Where a sliding tube leaves the mouth of a telescoping column, workshop dust would be drawn into a dry-running guide bush. Something has to clean the tube on its way in.

- Sliding tube: 139.4 mm diameter, ground steel, moving up and down 762 mm at walking pace or slower.
- A groove 12.3 mm wide and 3 mm deep runs along part of the tube.
- Outer tube: 156 mm bore. The guide bush starts 6 mm above its mouth and offers a flat steel end face.
- The guide runs without grease, and the tube must not be scratched.
- The column hangs mouth down.

A rubber lip seal would need a lubricated tube and would catch on the groove's edges. Felt runs dry, holds dust in its fibres and doesn't mark ground steel, so the wiper is a plain felt ring.

It is 6 mm thick and fills the space between bush and mouth. Its outside is 156 mm, the bore of the outer tube. Its hole is 136.9 mm, which is 2.5 mm under the sliding tube, so the felt is squeezed by 1.25 mm all round. The ring is 9.55 mm wide, so that is about 13%: enough to keep contact when the tube shifts in its guide.

It is glued to the bush's end face, since the tube drags it both ways. Laser cutting needs no die.

The felt springs only 1.25 mm into the 3 mm groove, so the groove's floor isn't wiped.

The part in build123d (millimetres):

```python
"""Outer wiper."""

from functools import cache
from build123d import *

OUTER = (168, 6)
MIDDLE = (139.4, 6)
WIPER_T = 6
WIPER_SQUEEZE = 2.5


def outline(*points, mode=Mode.ADD):
    """A polygon, whichever way round its corners are listed."""
    points = [Vector(p) for p in points]
    turn = sum(a.cross(b).Z for a, b in zip(points, points[1:] + points[:1]))
    Polygon(*(points if turn > 0 else points[::-1]), align=None, mode=mode)


def turned(*profile, axis=Plane.XY, mode=Mode.ADD):
    """Revolves corners (diameter, z) or (diameter, z, chamfer) about the plane's normal."""
    corners, points = [Vector(p[0] / 2, p[1]) for p in profile], []
    for k, corner in enumerate(corners):
        sides = (corners[k - 1], corners[(k + 1) % len(corners)]) if len(profile[k]) > 2 else ()
        points += [corner + (side - corner).normalized() * profile[k][2] for side in sides] or [corner]
    with BuildSketch(Plane(axis.origin, axis.x_dir, -axis.y_dir)) as section:
        outline(*points)
    revolve(section.sketch, Axis(axis.origin, axis.z_dir), mode=mode)


def ring(bore, d, z0, z1, lead=0, axis=Plane.XY):
    edge = (lead,) if lead else ()
    turned((bore, z0, *edge), (d, z0, *edge), (d, z1, *edge), (bore, z1, *edge), axis=axis)


def bore_of(tube):
    return tube[0] - 2 * tube[1]


@cache
def wiper(tube, slider):
    with BuildPart() as felt:
        ring(slider[0] - WIPER_SQUEEZE, bore_of(tube), 0, WIPER_T)
    return felt.part


result = wiper(OUTER, MIDDLE)
```
